Two idler gears in a robot's forearm each turn on a fixed pin that stands out from one side of a plate. Design the pin; we need 3,000 a year.

Datum is the plate's face on the gear's side. The plate is 14 mm thick, with a reamed 10 mm hole. The gear runs on a 10 × 26 × 8 mm ball bearing, which must sit from 5 to 13 mm off the face and be held both ways. The middle of the gear's teeth is 8 mm off the face. The two pins stand out from opposite sides, 20 mm apart, so the other gear turns over each pin's tail, 3 mm off the plate's far face.

At peak, each of the gear's two meshes pushes sideways with 550 N. Both push the same way, and the direction reverses with the drive. The pin must not work its way out of the plate. It lives in grease.

The two meshes add up to 1,100 N on a pin held at one end. At the plate's face this bends the 10 mm diameter with 1,100 × 8 / (π × 10³ / 32) = 90 MPa, reversing, which 42CrMo4 carries easily.

A 14 mm collar, 5 mm long, does two jobs: it stops against the plate and sets the bearing's distance. A circlip in a groove on the plate's far side then locks the pin against the collar, so the 0.04 mm press fit isn't alone in holding it. The tail stands 2.2 mm out of the plate there, and clears the other gear by 0.8 mm. A second groove, right behind the bearing, takes the same size of circlip and keeps the inner ring on.

The pin is 31.7 mm long. It is turned and grooved, then both diameters are ground: the tail for its press fit, the nose to 10.01 mm for the bearing.

The part in CadQuery (millimetres):

```python
"""Idler pin. z = 0 is the tail's end, and z runs toward the gear; the datum, the plate's face on the gear's side, lies at z = 16.2."""

import cadquery as cq

TIGHT = 0.01
PRESS = 0.04
LEAD = 0.5  # lead-in chamfers

# A retaining ring to DIN 471 on a shaft
CLIP_D, CLIP_THICKNESS, CLIP_GROOVE = 10, 1, 9.6
CLIP_WIDTH = CLIP_THICKNESS + 0.1

BEARING_WIDTH = 8  # 6000
CARRIER_THICKNESS = 14

# Steps from z = 0 up: diameter, length
TAIL_D, TAIL_LENGTH = 10 + PRESS, CARRIER_THICKNESS + 2.2
COLLAR_D, COLLAR_LENGTH = 14, 5
JOURNAL_D, JOURNAL_LENGTH = 10 + TIGHT, 10.5

COLLAR_TOP = TAIL_LENGTH + COLLAR_LENGTH
PIN_GROOVES = [TAIL_LENGTH - CARRIER_THICKNESS - CLIP_WIDTH, COLLAR_TOP + BEARING_WIDTH]

tail = cq.Workplane("XY").circle(TAIL_D / 2).extrude(TAIL_LENGTH).faces("<Z").edges().chamfer(LEAD)
collar = (
    cq.Workplane("XY", origin=(0, 0, TAIL_LENGTH))
    .circle(COLLAR_D / 2)
    .extrude(COLLAR_LENGTH)
    .edges("%CIRCLE")
    .chamfer(LEAD)
)
journal = (
    cq.Workplane("XY", origin=(0, 0, COLLAR_TOP))
    .circle(JOURNAL_D / 2)
    .extrude(JOURNAL_LENGTH)
    .faces(">Z")
    .edges()
    .chamfer(LEAD)
)
piece = tail.union(collar).union(journal)

for level in PIN_GROOVES:
    groove = (
        cq.Workplane("XY", origin=(0, 0, level))
        .circle(CLIP_D / 2 + 1)
        .circle(CLIP_GROOVE / 2)
        .extrude(CLIP_WIDTH)
    )
    piece = piece.cut(groove)

result = piece
```
